This tyre drives a 20 kg robotic mower over wet, sloping lawns.

- Rolling diameter: 220 mm. The wheel arch leaves a radius of 117 mm.
- The plastic rim has a bed 200.4 mm in diameter and 43.5 mm wide, between two lips 205 mm in diameter.
- Six keys stand 1.6 mm above the bed, three on each of two opposite sides. In each three, the keys are parallel and lie at −35, 0 and 35 mm from the line through the axle. They are about 5 mm wide and run across the bed.
- Load: 65 N per wheel. Torque: 9 N·m rated, 15 N·m peak, both ways, at 48 rpm.
- It must grip grass, run smoothly on paving, and go on and off the rim without glue.
- Sun, rain and clippings all season.
- Two per mower, 4,000 a year.

Natural rubber stretches over the lips and grips wet grass, and moulding forms tread and keyways in one shot. Plain natural rubber cracks in sun and ozone when it is held stretched, so the compound must contain carbon black and an antiozonant. The bore is 196 mm, so the tyre sits on its bed stretched by 2%. With rubber of about 3 MPa stiffness and a friction of 0.5, that grip alone would slip near 5 N·m. The keys must therefore take the 15 N·m peak: about 25 N each.

Six slots run through the full width, 1.9 mm deep, with at least 0.1 mm of play on each side of a key. The band is 6 mm thick, which leaves 4 mm of rubber over the slots.

The tread has two rows of 44 lugs, 4 mm high and 7 mm long around the tyre. The rows are staggered by half a pitch, 7.85 mm on the rim, so less than 1 mm passes between one lug and the next. That keeps the wheel from drumming on paving. The lugs' outer ends are bevelled.

The tyre is moulded smaller than it rolls. Its bore grows by 4.4 mm on the bed, so a tyre moulded 220 mm across would measure about 224 mm fitted. This one is 216 mm across as moulded and 220 mm fitted. The same stretch would carry outer slots moulded at 35 mm to 35.8 mm, 0.8 mm past their keys, so the four outer slots are moulded at 34.2 mm.

The part in build123d (millimetres):

```python
"""Tyre."""

import math
from functools import cache
from build123d import *

CUT, KEEP = Mode.SUBTRACT, Mode.INTERSECT
SIDES = (1, -1)  # left, right
THIN = 2.5
DRAFT = 1.5
WHEEL_R = 110
TREAD_R = WHEEL_R - 2  # as moulded; the stretch onto the rim adds the rest
WHEEL_W = 46
RIM_R = 100
LUGS, LUG_H, TYRE_BORE = 44, 4, 196  # the bore is stretched onto the rim
TYRE_SLOTS, SLOT_DEPTH = (-34.2, 0, 34.2), 1.9  # the stretch carries the outer slots to the rim's keys at 35


def tan(degrees):
    return math.tan(math.radians(degrees))


def oblong(width, y0, y1, r, x=0):
    return [(x - width / 2, y0, r), (x + width / 2, y0, r), (x + width / 2, y1, r), (x - width / 2, y1, r)]


def outline(corners, inset=0.0, z=0.0):
    """A closed wire through anticlockwise corners (x, y, radius), moved in by inset."""
    arcs = []
    for k, (x, y, r) in enumerate(corners):
        here = Vector(x, y, z)
        into, out = (here - Vector(*corners[k - 1][:2], z)).normalized(), (Vector(*corners[(k + 1) % len(corners)][:2], z) - here).normalized()
        turn = math.atan2(into.cross(out).Z, into.dot(out))
        inward = Vector(-into.Y - out.Y, into.X + out.X).normalized()
        here += inward * (inset / math.cos(turn / 2))
        r = max(r - math.copysign(1, turn) * inset, 0.5)
        reach = r * abs(math.tan(turn / 2))
        arcs.append((here - into * reach, here + inward * math.copysign(r / math.cos(turn / 2) - r, turn), here + out * reach))
    return Wire([e for k, arc in enumerate(arcs) for e in (Edge.make_line(arcs[k - 1][2], arc[0]), Edge.make_three_point_arc(*arc))])


def Slab(corners, z0, z1, inset=0.0, draft=DRAFT, mode=Mode.ADD):
    """An outline raised (or sunk) from z0 to z1, leaning in by its draft."""
    foot = outline(corners, inset, z0)
    solid = Solid.make_loft([foot, outline(corners, inset + abs(z1 - z0) * tan(draft), z1)], ruled=True) if draft else Solid.extrude(Face(foot), (0, 0, z1 - z0))
    return BasePartObject(solid, mode=mode)


def Post(d, z0, z1, draft=1.0, mode=Mode.ADD):
    """A boss, pin or hole from z0 to z1: d at z0, narrowing by its draft."""
    foot, h = Plane((0, 0, z0), x_dir=(1, 0, 0), z_dir=(0, 0, z1 - z0)), abs(z1 - z0)
    return BasePartObject(Solid.make_cone(d / 2, d / 2 - h * tan(draft), h, foot) if draft else Solid.make_cylinder(d / 2, h, foot), mode=mode)


def Round(d, z0, z1, mode=Mode.ADD):
    """A plain cylinder from z0 to z1."""
    return Post(d, z0, z1, 0, mode)


def Turned(points, mode=Mode.ADD):
    """A profile of (radius, z) points, revolved about z."""
    return BasePartObject(Solid.revolve(Face(Wire.make_polygon([(r, 0, z) for r, z in points])), 360, Axis.Z), mode=mode)


def facing(at, way, x_dir=None):
    """A place whose z points along way."""
    way = Vector(way)
    return Plane(at, x_dir=x_dir or ((0, 1, 0) if abs(way.X) > 0.9 else (1, 0, 0) if not way.X else (0, 0, 1)), z_dir=way).location


RIM_BACK = -WHEEL_W


def tyre_slots(play, z0, z1):
    """The slots, as moulded, for the keys on two sides of the rim's bed, which run along z and all stand out along x."""
    with BuildPart() as p:
        for s in SIDES:
            for y in TYRE_SLOTS:
                with Locations(facing((s * (RIM_R - 12), y, (z0 + z1) / 2), (s, 0, 0))):
                    Slab(oblong(5.4, (z1 - z0) / 2, (z0 - z1) / 2, 0.6), 0, 16, -play, draft=1)
        Round(TYRE_BORE + 2 * SLOT_DEPTH, RIM_BACK - 5, 0, mode=KEEP)
        Round(TYRE_BORE - 1, RIM_BACK - 5, 0, mode=CUT)
    return p.part


TYRE_MID = (RIM_BACK - THIN) / 2


@cache
def make_tyre():
    bed = TREAD_R - LUG_H
    with BuildPart() as p:
        Turned([(TYRE_BORE / 2 + 0.3, -THIN), (bed - 1, -THIN), (bed, -THIN - 2), (bed, RIM_BACK + 2), (bed - 1, RIM_BACK), (TYRE_BORE / 2 + 0.3, RIM_BACK), (TYRE_BORE / 2, TYRE_MID)])
        for end, start in ((-THIN, 0), (RIM_BACK, 180 / LUGS)):  # two staggered rows of lugs
            way = math.copysign(1, TYRE_MID - end)
            side = Wire.make_polygon([(bed - 2, -3.5, end + way * 0.5), (TREAD_R - 2, -3.5, end + way * 1.5), (TREAD_R - 0.05, -3.5, end + way * 5), (TREAD_R - 0.05, -3.5, TYRE_MID), (bed - 2, -3.5, TYRE_MID)])
            with PolarLocations(0, LUGS, start):
                add(Solid.extrude(Face(side), (0, 7, 0)))
        add(tyre_slots(0.1, 0, RIM_BACK - THIN), mode=CUT)
    return p.part


result = make_tyre()
```
